- Four of these carry the upper circuit board of a small robot above its lower one, so 1,600 are needed a year.
- The boards' facing surfaces are 30 mm apart. Both boards are 1.6 mm thick, with 2.7 mm holes.
- From below, an M2.5 stud comes 4.4 mm through the lower board. From above, an M2.5 x 6 screw passes the upper board, which is taken off for service.
- A memory card draws out past one post, 3.4 mm from its axis at the nearest.
- At assembly the two front posts slide, upper end first, through 6.2 mm round eyes in the bumper, which guide the lower board into place and stay round the posts' feet.
- Load: the upper deck weighs about 100 g. When the robot hits a wall it is stopped at about 450 m/s², which pushes 45 N sideways on the four posts together.
- Dry indoor use.

Each post takes 45/4 = 11 N sideways. Held square at both ends, it bends with 11 × 15 = 165 N mm. Across the tapped end, a 5 mm section with a 2.5 mm hole, that gives about 13 MPa, far below what brass bears.

Brass C360 hexagon is chosen because it turns and taps cleanly, keeps its threads through repeated opening, and gives a spanner its flats without milling. With 5 mm across flats, 1.25 mm of wall remains round the thread, and a flat turned toward the card leaves it 0.9 mm.

The bar is faced to 30 mm, which alone sets the boards' distance. Both ends are tapped 6.5 mm deep, more than the 4.4 mm that stud and screw need, so neither bottoms before it clamps. A further 1.2 mm of drilled hole gives the tap room. The hexagon's corners are chamfered at both ends, which leads the front posts into the bumper's eyes. Over the corners a post measures 5.8 mm, so it passes them with 0.2 mm all round.

The model, in CadQuery:

```python
"""Long post."""

from math import cos, radians, tan
import cadquery as cq

BOARD_GAP = 30
POST_AF = 5
POST_THREAD = 2.5
POST_DRILL = 2.05
LONG_POST_L = BOARD_GAP
LONG_TAP = 6.5
TAP_RUNOUT = 1.2
POST_CHAMFER = 0.3


def post_ends(length):
    """Turned envelope that leaves the hexagon's corners chamfered at both ends."""
    flat, corner = POST_AF / 2, POST_AF / 2 + 2 * POST_CHAMFER
    return (
        cq.Workplane("XZ")
        .polyline([(0, 0), (flat, 0), (corner, corner - flat), (corner, length - corner + flat), (flat, length), (0, length)])
        .close()
        .revolve(360, (0, 0), (0, 1))
    )


def tapped_hole(depth):
    """Blind M2.5 hole that starts at z = 0: thread, drilled run-out and drill point."""
    major, minor, drilled = POST_THREAD / 2, POST_DRILL / 2, depth + TAP_RUNOUT
    return (
        cq.Workplane("XZ")
        .polyline([(0, 0), (major, 0), (major, depth), (minor, depth), (minor, drilled), (0, drilled + minor / tan(radians(59)))])
        .close()
        .revolve(360, (0, 0), (0, 1))
    )


hole = tapped_hole(LONG_TAP)
post = (
    cq.Workplane("XY")
    .polygon(6, POST_AF / cos(radians(30)))
    .extrude(LONG_POST_L)
    .intersect(post_ends(LONG_POST_L))
    .cut(hole)
    .cut(hole.mirror("XY", (0, 0, LONG_POST_L / 2)))
)

result = post
```
